- Separates a robot's sealed connector box from the open hollow of its base, where three lines come up: air, signal and power.
- Datum: centre of the base's opening, which is 116 x 50 mm with 18 mm corners.
- Base threads, M4: x = -57, 0 and 57, at y = -31 and at y = 30.5.
- Cable glands M16, M25 and M32, all with 1.5 mm pitch and 9 mm of thread. Their hexagons, 20, 29 and 36 mm across flats, lie on the base's side and must fit in the opening.
- The harness arrives with its glands already on it, and must be changeable as one unit.
- Free room on the box's side: x from -70 to 70, y from -45 to 40, with the corners at y = 40 rounded to 14 mm by the box's screw bosses.
- IP67 across the joint, with a gasket.
- 1,500 a year.

The glands come with the harness, so they go into a loose plate that is fitted and removed with it. The plate is 136 x 77 mm and covers the opening and its screws.

The hexagons measure 23, 33.5 and 41.6 mm over their corners. In one row, at x = -44, -9 and 33, they clear each other by at least 4 mm and stay inside the 50 mm opening.

At 6 mm, the plate gives each gland four turns of thread, and it stays flat on its gasket between screws at most 61.5 mm apart. Thin sheet would need a loose nut behind each gland.

Outline and the 4.5 mm screw holes are laser-cut in S235. The three gland holes are drilled and tapped, the edges tumbled, and the plate is zinc-plated, which keeps the threads clean where paint would clog them.

The part in build123d (millimetres):

```python
"""Cable entry plate. The centre of the base's opening is at x = 106, y = 49; the gasket's side lies on z = 0, and the box is toward +z."""

import math
from collections import namedtuple
from build123d import *

LEAD = 0.5  # lead-in chamfer
PITCH = {3: 0.5, 4: 0.7, 5: 0.8, 6: 1, 8: 1.25, 10: 1.5, 12: 1.75, 16: 2, 20: 2.5}
CLEAR = {3: 3.4, 4: 4.5, 5: 5.5, 6: 6.6, 8: 9, 10: 11, 12: 13.5, 16: 18, 20: 24}
SIDES = {"+X": (1, 0, 0), "-X": (-1, 0, 0), "+Y": (0, 1, 0), "-Y": (0, -1, 0), "+Z": (0, 0, 1), "-Z": (0, 0, -1)}


def toward(side):
    """A side has a name, or is an angle from +X toward +Z."""
    return Vector(SIDES[side]) if side in SIDES else Vector(1, 0, 0).rotate(Axis.Y, -side)


def along(side, point=(0, 0, 0), turn=0):
    """A frame at the point with its z toward that side; its x is +X on the Y and Z sides and +Y on the others, then turned."""
    return Plane(origin=point, x_dir=SIDES["+X" if side in ("+Y", "-Y", "+Z", "-Z") else "+Y"], z_dir=toward(side)).location * Rot(0, 0, turn)


def polar(radius, degrees, centre=(0, 0)):
    return centre[0] + radius * math.cos(math.radians(degrees)), centre[1] + radius * math.sin(math.radians(degrees))


def belt(circles, less=0):
    """The outline round circles (u, v, r), counter-clockwise; a negative r is a hollow curve. less moves it inward."""
    circles = [(u, v, r - less) for u, v, r in circles]
    pairs = list(zip(circles, circles[1:] + circles[:1]))
    with BuildSketch() as outline:
        if len(circles) == 1:
            with Locations(circles[0][:2]):
                Circle(circles[0][2])
        else:
            normals = [math.degrees(math.atan2(b[1] - a[1], b[0] - a[0]) - math.acos((a[2] - b[2]) / math.dist(a[:2], b[:2]))) for a, b in pairs]
            with BuildLine():
                for k, (a, b) in enumerate(pairs):
                    sweep_by = (normals[k] - normals[k - 1]) % 360 - 360 * (a[2] < 0)
                    ThreePointArc(*(polar(a[2], normals[k - 1] + part * sweep_by, a) for part in (0, 0.5, 1)))
                    Line(polar(a[2], normals[k], a), polar(b[2], normals[k], b))
            make_face()
    face = outline.sketch.face()
    return face if face.normal_at().Z > 0 else -face


def oblong(u0, u1, v0, v1, r):
    """The four corner circles of a rounded rectangle."""
    return [(u0 + r, v0 + r, r), (u1 - r, v0 + r, r), (u1 - r, v1 - r, r), (u0 + r, v1 - r, r)]


def half_section(corners):
    """The section (radius, height) that is revolved about z; a third number rounds that corner."""
    with BuildSketch(Plane.XZ) as section:
        Polygon(*[corner[:2] for corner in corners], align=None)
        for radius, height, blend in (corner for corner in corners if len(corner) > 2):
            fillet(section.vertices().sort_by_distance((radius, height, 0))[0], blend)
    return section.sketch


Facing = namedtuple("Facing", "side points width height top")
Pocket = namedtuple("Pocket", "side points width height radius top turn", defaults=(0,))
Seat = namedtuple("Seat", "side points d top fit island", defaults=(False, 0))
Trough = namedtuple("Trough", "side points circle width start sweep top")  # a round-ended slot along an arc about each point
Holes = namedtuple("Holes", "side points d depth top thread pitch thread_depth reamed", defaults=(0, 0, 0, 0, False))


def tapped(side, points, size, depth, pitch=None, drilled=None, top=0):
    pitch = pitch or PITCH[size]
    return Holes(side, points, round(size - pitch + 0.01, 1), drilled or depth + 2 * pitch, top, size, pitch, depth)


def hole_section(holes):
    tip = lambda d, depth: [(0, -depth - d / 2 * math.tan(math.radians(20))), (d / 2, -depth)]
    if holes.thread:
        return tip(holes.d, holes.depth) + [(holes.d / 2, -holes.thread_depth), (holes.thread / 2, -holes.thread_depth), (holes.thread / 2, holes.top), (0, holes.top)]
    if holes.reamed:
        r = holes.d / 2
        return tip(holes.d - 0.3, holes.depth + 1) + [(r - 0.15, -holes.depth), (r, -holes.depth), (r, -LEAD), (r + LEAD, 0), (0, 0)]
    return tip(holes.d, holes.depth) + [(holes.d / 2, holes.top), (0, holes.top)]


def cutter(feature):
    """The metal that one feature takes away, about its own origin."""
    with BuildPart() as room:
        if isinstance(feature, Facing):
            Box(feature.width, feature.height, feature.top, align=(Align.CENTER, Align.CENTER, Align.MIN))
        elif isinstance(feature, Pocket):
            with BuildSketch():
                RectangleRounded(feature.width, feature.height, feature.radius, rotation=feature.turn)
            extrude(amount=feature.top)
        elif isinstance(feature, Trough):
            with BuildSketch():
                with BuildLine(mode=Mode.PRIVATE):
                    middle = CenterArc((0, 0), feature.circle / 2, feature.start, feature.sweep)
                SlotArc(middle, feature.width)
            extrude(amount=feature.top, dir=(0, 0, 1))
        elif isinstance(feature, Seat):
            r, inner, top = feature.d / 2, feature.island / 2, feature.top
            mouth = [(r, top - LEAD), (r + LEAD, top)] if feature.fit else [(r, top)]
            revolve(half_section([(inner, 0), (r, 0), *mouth, (inner, top)]), Axis.Z)
        else:
            revolve(half_section(hole_section(feature)), Axis.Z)
    return room.part


def machine(features):
    """Cuts the features, in their order, from the piece that is being built."""
    for feature in features.values():
        room = cutter(feature)
        add([along(feature.side, point) * room for point in feature.points], mode=Mode.SUBTRACT, clean=False)


ENTRY_PLATE, ENTRY_T = oblong(38, 174, 10, 87, 12), 6
ENTRY_SCREWS = [(x, y) for x in (49, 106, 163) for y in (18, 79.5)]
ENTRY_GLANDS = {"air": ((62, 42), 16), "signal": ((97, 50), 25), "power": ((139, 49), 32)}  # place and thread


def make_flat(outline, thickness, holes=(), window=None):
    """A piece cut from sheet: an outline of circles, round holes (spots, d) and one window."""
    with BuildPart() as flat:
        with BuildSketch():
            add(belt(outline))
            if window:
                add(belt(window), mode=Mode.SUBTRACT)
            for spots, d in holes:
                with Locations(*spots):
                    Circle(d / 2, mode=Mode.SUBTRACT)
        extrude(amount=thickness)
    return flat.part


ENTRY_CUTS = {f"{name} gland thread": tapped("+Z", [(*spot, ENTRY_T)], size, ENTRY_T + 3.5, 1.5) for name, (spot, size) in ENTRY_GLANDS.items()}


def entry_plate_blank():
    return make_flat(ENTRY_PLATE, ENTRY_T, [(ENTRY_SCREWS, CLEAR[4])])


with BuildPart() as plate:
    add(entry_plate_blank())
    machine(ENTRY_CUTS)

result = plate.part
```
